Solar modules plug into each other, and I need the body of the female connector. It insulates 1500 V DC and must put itself out if lit. z starts at the shoulder facing the cable gland.

- Mating end, from a landing face at z 19: barrel 8.0 x 22.5 mm, step 9.2 x 4.5 mm. The step enters a 9.7 mm mouth, sealed by an O-ring of 7.5 x 1.5 mm.
- The mate's 12 mm sleeve has a passage on two opposite sides, 6.4 mm wide, out to 8.3 mm from the axis. Catches lie 11.7 mm past the landing face.
- Contact, from behind: 4.5 mm square tube to z 29.5, then four 2 mm fingers to z 36.5, out of a finger's reach. Two barbs end at z 21.5. A 4 mm pin enters it.
- Gland: M15 x 1.5 nut thread to z -10, claw ring standing at z -5, 8.8 mm seal.

80 N pull, IP68 mated, -40 to +85 °C. 500,000 yearly.

Barrel, latches and gland all belong to one insulating body, so I mould it in flame-retardant polycarbonate, which is also springy enough for the arms.

Each arm is 6 mm wide and 15.5 mm long, and thins from 1.9 mm to 0.95 mm. Its hook reaches 9.0 mm from the axis, so it bends in 0.7 mm to pass the mate's 8.3 mm. The taper leaves 1.0 mm behind the hook for this. Even an untapered arm would strain only 1.5 x 1.9 x 0.7 / 12² = 1.4% at its root. The hooks are undercut, so a pull draws them tighter.

The O-ring's groove is 7.55 mm in diameter. In the 9.7 mm mouth that leaves 1.075 mm for a 1.5 mm cord, a squeeze of 28%.

Inside the barrel's front, four ribs round a 4.2 mm bore do three jobs: they stop the contact at z 29.5, guide the pin and keep fingers out. The channels between them give the contact's fingers room to spread. At the channels' foot, z 21.2, the barbs catch.

CAD program (CadQuery, mm):

```python
"""Plug housing."""

import cadquery as cq
from math import radians, tan

WALL = 1.5
DRAFT = 1
CORE_DRAFT = 0.55
PLAY, SLIP, SNAP_PLAY = 0.1, 0.2, 0.3  # across a close fit, a side of a moulded one, and behind a catch
BODY_D = 18.8
SLEEVE_D = 12
PLUG_L = 19
BARREL_D, BARREL_L, STEP_D, STEP_L = 8, 22.5, 9.2, 4.5  # PV female
PIN_D = 4
GROOVE_D = 7.55
GROOVE_W = 2
ARM_X, ARM_T, ARM_TIP_X, ARM_W, ARM_L = 6.3, 1.9, 7.25, 6, 15.5
LATCH_L = 12
LATCH_OUT = 0.8
LATCH_HOOK = 15
WING_W = 9
CHEEK_X = 7.3
COLLAR_T = 2
WAIST_D = 10.6
THREAD_D = 15
THREAD_L = 10
CUP_D = 11.2
CUP_Z = -5
SEAT_D = 8
SEAT_Z = -1
THROAT_D = 6.6
GLAND_SEAL_D = 8.8
CRIMP_Z = 1
TUBE_W = 4.5
TUBE_FLAT = 2
FINGER_Z = 29.5
BARB_Z = 21.5
GUIDE_D, CHANNEL_D, CHANNEL_W = 4.2, 5.7, 2.1
TUBE_R = (TUBE_W - TUBE_FLAT) / 2


def drafted(height, angle=DRAFT):
    return height * tan(radians(angle))


def turned(*profile):
    """A body of revolution about z, from (diameter, z)."""
    points = [(diameter / 2, z) for diameter, z in profile]
    return cq.Workplane("XZ").polyline(points).close().revolve(360, (0, 0, 0), (0, 1, 0))


def connector_body(length, pocket_end):
    """Gland thread, collar and sleeve, between two cored wings."""
    wings = (
        cq.Workplane("XY")
        .circle(BODY_D / 2)
        .extrude(length)
        .intersect(cq.Workplane("XY").box(BODY_D, WING_W, length, centered=(True, True, False)))
    )
    pocket = (
        cq.Workplane("ZX", origin=(0, -WING_W / 2, (COLLAR_T + pocket_end) / 2))
        .rect(pocket_end - COLLAR_T, 2 * CHEEK_X)
        .extrude((WING_W - WALL) / 2, taper=DRAFT)
    )
    core = turned((0, -THREAD_L), (THREAD_D, -THREAD_L), (THREAD_D, 0), (BODY_D, PLAY), (BODY_D, COLLAR_T - PLAY),
                  (WAIST_D, COLLAR_T + 0.5), (WAIST_D, pocket_end - 3), (SLEEVE_D, pocket_end - 1), (SLEEVE_D, length), (0, length))
    return wings.cut(pocket).cut(pocket.mirror("XZ")).union(core)


def gland_bore():
    """A cup on whose floor the claw ring stands, the seal's tapered seat, and a funnel for the contact."""
    return [(0, -THREAD_L), (CUP_D + SLIP, -THREAD_L), (CUP_D, CUP_Z), (GLAND_SEAL_D, CUP_Z), (SEAT_D, SEAT_Z),
            (THROAT_D, SEAT_Z), (THROAT_D - SLIP, 0), (PIN_D + 2 * SLIP, CRIMP_Z)]


def cross(diameter, width, start, end):
    """Two crossed slots in a round bore, opening toward +z."""
    slot = (
        cq.Workplane("XY", origin=(0, 0, start))
        .rect(2 * diameter, width)
        .extrude(end - start, taper=-CORE_DRAFT)
    )
    bore = turned((0, start), (diameter, start), (diameter + 2 * drafted(end - start, CORE_DRAFT), end), (0, end))
    return slot.union(slot.rotate((0, 0, 0), (0, 0, 1), 90)).intersect(bore)


def barrel_mouth():
    """Four ribs keep a finger out, guide the pin and stop the contact; its barbs catch at the foot of the channels between them."""
    tip = PLUG_L + BARREL_L
    guide = turned((0, FINGER_Z), (GUIDE_D, FINGER_Z), (GUIDE_D + 2 * drafted(tip - FINGER_Z, CORE_DRAFT), tip), (0, tip))
    return cross(CHANNEL_D, CHANNEL_W, BARB_Z - SNAP_PLAY, tip).union(guide)


tip, groove = PLUG_L + BARREL_L, PLUG_L + (STEP_L - GROOVE_W) / 2
outer = ARM_X + ARM_T

# draft on the shoulder
shoulder_z = PLUG_L - drafted(BODY_D, CORE_DRAFT)
shoulder = (
    cq.Workplane("YZ")
    .polyline([(-BODY_D, -BODY_D), (BODY_D, -BODY_D), (BODY_D, shoulder_z), (0, PLUG_L), (-BODY_D, shoulder_z)])
    .close()
    .extrude(BODY_D, both=True)
)

barrel = (
    turned((0, PLUG_L - 1), (STEP_D, PLUG_L - 1), (STEP_D, groove), (GROOVE_D, groove), (GROOVE_D, groove + GROOVE_W),
           (STEP_D, groove + GROOVE_W), (STEP_D, PLUG_L + STEP_L), (BARREL_D, PLUG_L + STEP_L), (BARREL_D, tip), (0, tip))
    .faces(">Z")
    .edges()
    .chamfer(0.3)
)

# latch arms, hooked back so that a pull draws them tighter
arm = (
    cq.Workplane("XZ", origin=(0, 0, PLUG_L))
    .polyline([(ARM_X, -1), (outer, -1), (outer, LATCH_L), (outer + LATCH_OUT, LATCH_L - drafted(LATCH_OUT, LATCH_HOOK)),
               (outer + LATCH_OUT, LATCH_L + 1), (outer, ARM_L), (ARM_TIP_X, ARM_L), (ARM_X, 0)])
    .close()
    .extrude(ARM_W / 2, both=True)
)

# passage for the contact
flare = drafted(FINGER_Z, CORE_DRAFT)
passage_w = TUBE_W + PLAY + 2 * flare
passage = (
    cq.Workplane("XY")
    .placeSketch(cq.Sketch().rect(passage_w, passage_w).vertices().fillet(TUBE_R + PLAY / 2 + flare))
    .extrude(FINGER_Z, taper=CORE_DRAFT)
)

result = (
    connector_body(PLUG_L, PLUG_L - COLLAR_T)
    .intersect(shoulder)
    .union(barrel)
    .union(arm)
    .union(arm.mirror("YZ"))
    .cut(passage)
    .cut(turned(*gland_bore(), (0, CRIMP_Z)))
    .cut(barrel_mouth())
)
```
